Sheets of this shape, bonded into a stack 59.9 mm long, form the stator iron of a six-pole servo motor that runs at up to 400 Hz. All sizes are from the motor's axis. The rotor inside is 44 mm across and needs 0.5 mm of running gap. Outside, the stack is shrunk into an aluminium seat of 80 mm and must still grip at 105 °C. Nine coils each fill two slots three pitches apart, with 43 turns of 0.8 mm wire in each slot; the wires are laid in through the slot mouths, and the insulated bundle needs about 47 mm² inside a 0.25 mm liner. The magnets give 0.85 T at the gap and 0.85 mWb a pole. A locking screw with a 2.5 mm tip reaches in from the seat to radius 38.5 mm. The need is 68,400 sheets a year.

At 400 Hz eddy losses grow with the square of sheet thickness: 0.5 mm sheet would lose twice as much this way as 0.35 mm. The sheet is M270-35A, and 68,400 a year pay for a progressive die.

Two coil sides for each of nine coils make 18 slots. The teeth are 4 mm wide with parallel flanks, so they carry 0.85 × 7.85 / 4 = 1.7 T along their length. The yoke behind the slots is 5.5 mm and carries half a pole's flux at about 1.3 T. What remains is a pear-shaped slot of about 61 mm², enough for liner and wire. Its mouth is 2 mm wide, which lets 0.8 mm wire through.

The outside is 80.1 mm, because the aluminium seat grows away by about 0.08 mm when hot. A notch 2.7 mm wide takes the screw's tip. It lies behind a tooth, where the yoke has iron to spare.

The model, in CadQuery:

```python
"""Stator lamination."""

from math import cos, radians, sin, tan
import cadquery as cq

SHRINK = 0.1
STATOR_D = 80
STATOR_BORE = 45
SHEET_T = 0.35
SLOTS, TOOTH_W, YOKE = 18, 4, 5.5
SLOT_MOUTH, SLOT_SHOULDER = 2, 23.4
NOTCH_W, NOTCH_FLOOR = 2.7, 38.5  # on top: lines the sheets up on the stacking jig, and takes the stator screw's dog
SLOT_ANGLE = 360 / SLOTS
SLOT_LEAN = radians(SLOT_ANGLE / 2)
SLOT_CENTRE = (STATOR_D / 2 - YOKE + TOOTH_W / 2) / (1 + sin(SLOT_LEAN))  # of the slot's round bottom
SLOT_R = SLOT_CENTRE * sin(SLOT_LEAN) - TOOTH_W / 2


def pear_side(start, centre, radius):
    """Both ends of the upper flank of a slot-shaped outline that lies along +x."""
    top = (centre - radius * sin(SLOT_LEAN), radius * cos(SLOT_LEAN))
    return (start, top[1] - (top[0] - start) * tan(SLOT_LEAN)), top


def pear(start, centre, radius):
    """An outline between flanks that lean like a slot's: cut off at start, and round about centre."""
    (x0, y0), (x1, y1) = pear_side(start, centre, radius)
    return (
        cq.Workplane("XY")
        .moveTo(x1, y1)
        .lineTo(x0, y0)
        .lineTo(x0, -y0)
        .lineTo(x1, -y1)
        .threePointArc((centre + radius, 0), (x1, y1))
        .close()
    )


LAMINATION_D = STATOR_D + SHRINK

mouth = cq.Workplane("XY").center(STATOR_BORE / 2, 0).rect(4, SLOT_MOUTH).extrude(SHEET_T)
slot = pear(SLOT_SHOULDER, SLOT_CENTRE, SLOT_R).extrude(SHEET_T).union(mouth)
slots = (
    cq.Workplane("XY")
    .polarArray(0, 0, 360, SLOTS)
    .eachpoint(lambda loc: slot.val().moved(loc))
)
notch = (
    cq.Workplane("XY")
    .center(0, NOTCH_FLOOR + YOKE / 2)
    .rect(NOTCH_W, YOKE)
    .extrude(SHEET_T)
)

lamination = (
    cq.Workplane("XY")
    .circle(LAMINATION_D / 2)
    .circle(STATOR_BORE / 2)
    .extrude(SHEET_T)
    .cut(slots)
    .cut(notch)
)

result = lamination
```
